- Covers the screw heads round a robot's elbow seam, against dust and against catching sleeves.
- Seat: a cylinder of Ø118, 11 mm wide, cut 1 mm deep into a Ø120 casting. One side ends at a step, the other at the casting's open edge, which is the datum.
- Ten countersunk heads of about Ø9 lie round the seat, centred 5.4 mm from the datum and 0.15 mm under the surface. Their countersinks are centred at 5.5 mm and open to about Ø9.5.
- 1 mm beyond the datum a neighbouring housing turns; nothing may rub on it.
- It must come off by hand for service and go back on.
- Splashes, grinding dust, people's hands.
- 1,000 a year.

Rubber that grips by its own stretch needs no glue and comes off with a fingernail. The bore is 113 mm on a seat of 118, a stretch of 4.4%, which still rolls on by hand. A bore of 117.5 mm would stretch by only 0.4%. That is too little to hold it: EPDM grows about 0.15 mm per metre and degree more than the aluminium casting, so 30 °C of warming would take up the whole stretch, and the loose band could creep over the open edge against the turning housing. Of 4.4%, the same warming takes about a tenth.

It is cut 11.2 mm wide, as the stretch narrows it by 0.2 mm, to 11 mm, the full seat. The countersinks reach from 0.8 to 10.2 mm, so about 0.8 mm of rubber lies flat on metal at each side and closes the holes. The step stops it on one side, and its other edge ends at the datum, clear of the turning housing.

The wall is 1.25 mm, and 1.22 mm once stretched, so it stands about 0.2 mm proud of the casting and can be gripped. EPDM stands water and ageing. The section is a plain ring, so it is sliced from hose of this size and needs no mould.

The part in build123d (millimetres):

```python
"""Elbow band."""

import math
from types import SimpleNamespace as Sizes
from build123d import *

ELBOW_SEAM = Sizes(name="Elbow", d=120, spigot=110, depth=12, screw=4, length=10, count=10, at=5.5, band=11)
BAND_T = 1
BAND_GRIP = 0.25
BAND_STRETCH, BAND_NARROWING = 5, 0.2  # the free bore is this much smaller than the seat; on the seat the band is this much narrower


def corners(profile):
    """The points of a closed outline (r, z); a third number chamfers that corner."""
    points = []
    for before, here, after in zip(profile[-1:] + profile, profile, profile[1:] + profile[:1]):
        for other in (before, after) if len(here) > 2 else ():
            share = here[2] / math.dist(here[:2], other[:2])
            points.append((here[0] + (other[0] - here[0]) * share, here[1] + (other[1] - here[1]) * share))
        if len(here) == 2:
            points.append(here)
    return points


def half_section(profile, plane=Plane.XZ):
    with BuildSketch(plane) as section:
        with BuildLine():
            Polyline(*corners(profile), close=True)
        make_face()
    return section.sketch


def ring_profile(bore, outside, z0, z1):
    return [(bore / 2, z0), (outside / 2, z0), (outside / 2, z1), (bore / 2, z1)]


def turned(profile):
    with BuildPart() as piece:
        revolve(half_section(profile))
    return piece.part


def ring(bore, outside, height):
    return turned(ring_profile(bore, outside, 0, height))


seam = ELBOW_SEAM

bore = seam.d - 2 * BAND_T - BAND_STRETCH  # drawn free, as it is cut from the hose

result = ring(bore, bore + 2 * (BAND_T + BAND_GRIP), seam.band + BAND_NARROWING)
```
